- Centre housing of a pan-tilt camera head. It holds the gears and carries a cross shaft with a camera pod at each end.
- Datum: where the axes cross; x along the shaft, y front to back, z up.
- Cap above at z = 53, on 0.5 mm of shims that set the tilt gears' backlash; cover and gasket below at z = -38.7. Cap and cover fasten at (±43, ±10), and the cap must return to its exact place.
- Shaft bearings: 20 × 32 × 7 mm, inner faces 39.5 mm from the middle, with 4 mm lip seals outside them.
- Room inside: 93 mm wide, 124 long. Gear plates stand at y = -19 and +21.
- Room outside: pods turn at x = ±56; the neck's bolts need y within ±66.7.
- A 4 mm pin in each pod, 21 mm from the shaft's axis, reaches in to x = 49.4 and must stop the tilt 95° each way. Drive: 3.4 N m peak.
- Indoors, dust and splashes; 100 a year.

Cap and cover close the ends, which leaves a tube with one section over its whole 91.2 mm. I extrude it in 6063, 102 × 132 mm outside with 3.5 mm walls. From solid, most of the block would become chips.

The bearings need more depth than the wall has, so each side has an inward rib reaching to x = 38. It is 37 mm wide, which just fits between the gear plates. Each seat is bored from outside and holds bearing and seal. One is 0.15 mm deeper, so the shaft isn't pinched. The ribs' ends also take the M3 threads and, on top, two dowels that bring the cap back to its place.

The stops are curved grooves milled in the outer faces, 2 mm deep, so the housing stays closed. At the stop the pin presses with 3.4 / 0.021 = 162 N on 4 × 1.6 mm, or 25 MPa. Where a groove runs beyond the rib only 1.5 mm of wall is left; I accept that.

The model, in FreeCAD:

```python
"""Head case."""

import math
import FreeCAD as App
import Part
from FreeCAD import Vector

X = Vector(1, 0, 0)
Z = Vector(0, 0, 1)
BOTH = (-1, 1)
PITCH = {3: 0.5, 4: 0.7, 5: 0.8, 6: 1, 8: 1.25}  # ISO metric coarse
BEARINGS = {625: (5, 16, 5), 6000: (10, 26, 8), 6004: (20, 42, 12), 6804: (20, 32, 7), 6900: (10, 22, 6)}
LEAD_IN = 0.5
TIGHT = 0.01  # interference of the bearing ring that is pressed, on a k5 journal or in an M7 seat
FLOAT = 0.15  # end float that takes up the lengths between two bearings
GASKET_GAP = 1.3
HEAD_Z = 46
CASE_W, CASE_R, CASE_TOP = 102, 6, 53
CASE_L, CASE_WALL, RIB_X, RIB_W = 132, 3.5, 38, 37
SHIM_T = 0.5
CASE_RIM = CASE_TOP - SHIM_T
CASE_SCREW_X = 43
CASE_SCREWS = [(i * CASE_SCREW_X, j * 10) for i in BOTH for j in BOTH]
COVER_T = 6
CASE_Z = COVER_T + GASKET_GAP - HEAD_Z
HEAD_RING_D = BEARINGS[6804][1]
HEAD_SEAT_D = HEAD_RING_D - TIGHT
OUTER_SHOULDER_D = 29
TILT_SEAT_X = 39.5
TILT_STOP = 95
TILT_PIN_D = 4
TILT_PIN_R = 21
TILT_GROOVE = 2


def level(points, z):
    return [Vector(x, y, z) for x, y in points]


def drilled(shape, points, out, d, depth, lead_in=0.0):
    """Holes that open toward out."""
    into = out * -1
    for p in points:
        shape = shape.cut(Part.makeCylinder(d / 2, depth, p, into))
        if lead_in:
            shape = shape.cut(Part.makeCone(d / 2 + lead_in, d / 2, lead_in, p, into))
    return shape


def tapped(shape, points, out, m, depth):
    """Blind threads, the core hole three pitches deeper."""
    shape = drilled(shape, points, out, m, depth)
    return drilled(shape, points, out, round(m - PITCH[m], 1), depth + 3 * PITCH[m])


def block(w, l):
    """A block as high as the case, centred on the z axis."""
    return Part.makeBox(w, l, CASE_RIM - CASE_Z, Vector(-w / 2, -l / 2, CASE_Z))


def corners(shape, x, y):
    """The upright edges at (+-x, +-y)."""
    return [
        e for e in shape.Edges
        if abs(abs(e.CenterOfMass.x) - x) < 1e-4 and abs(abs(e.CenterOfMass.y) - y) < 1e-4
    ]


CASE_DOWELS = [(i * CASE_SCREW_X, 0) for i in BOTH]


def case_walls():
    """A thin wall, thickened at each side for the tilt bearings."""
    room_x, room_y = CASE_W / 2 - CASE_WALL, CASE_L / 2 - CASE_WALL
    room = block(2 * room_x, 2 * room_y)
    for i in BOTH:
        rib = block(CASE_W - 2 * RIB_X, RIB_W)
        room = room.cut(rib.translated(Vector(i * CASE_W / 2, 0, 0)))
    room = room.makeFillet(CASE_R - CASE_WALL, corners(room, room_x, room_y))
    room = room.makeFillet(1, corners(room, RIB_X, RIB_W / 2))
    room = room.makeFillet(2, corners(room, room_x, RIB_W / 2))
    case = block(CASE_W, CASE_L)
    case = case.makeFillet(CASE_R, corners(case, CASE_W / 2, CASE_L / 2))
    return case.cut(room)


def arc_slot(x, r, half, width):
    """A round-ended slot along an arc about the x axis, half degrees to each side of +z."""

    def polar(radius, angle, along=0.0):
        a = math.radians(angle)
        return Vector(
            x,
            radius * math.cos(a) - along * math.sin(a),
            radius * math.sin(a) + along * math.cos(a),
        )

    start, end = 90 - half, 90 + half
    inner, outer = r - width / 2, r + width / 2
    arcs = [
        Part.Arc(polar(outer, start), polar(outer, 90), polar(outer, end)),
        Part.Arc(polar(outer, end), polar(r, end, width / 2), polar(inner, end)),
        Part.Arc(polar(inner, end), polar(inner, 90), polar(inner, start)),
        Part.Arc(polar(inner, start), polar(r, start, -width / 2), polar(outer, start)),
    ]
    return Part.Face(Part.Wire([a.toShape() for a in arcs]))


TILT_SEATS = {-1: TILT_SEAT_X, 1: TILT_SEAT_X - FLOAT}

play = 0.4
half = TILT_STOP - math.degrees(play / TILT_PIN_R)
part = case_walls()
for i in BOTH:
    side = Vector(i * CASE_W / 2, 0, 0)
    part = drilled(part, [side], X * i, HEAD_SEAT_D, CASE_W / 2 - TILT_SEATS[i], LEAD_IN)
    part = drilled(part, [side], X * i, OUTER_SHOULDER_D, CASE_W / 2 - RIB_X)
    # the tilt's stop grooves
    slot = arc_slot(i * CASE_W / 2, TILT_PIN_R, half, TILT_PIN_D + 2 * play)
    part = part.cut(slot.extrude(X * (-i * TILT_GROOVE)))
part = tapped(part, level(CASE_SCREWS, CASE_RIM), Z, 3, 8)
part = tapped(part, level(CASE_SCREWS, CASE_Z), Z * -1, 3, 8)
part = drilled(part, level(CASE_DOWELS, CASE_RIM), Z, 3, 6)
part = drilled(part, level(CASE_DOWELS, CASE_RIM), Z, 2.8, 7)

result = part.removeSplitter()
Part.show(result)
```
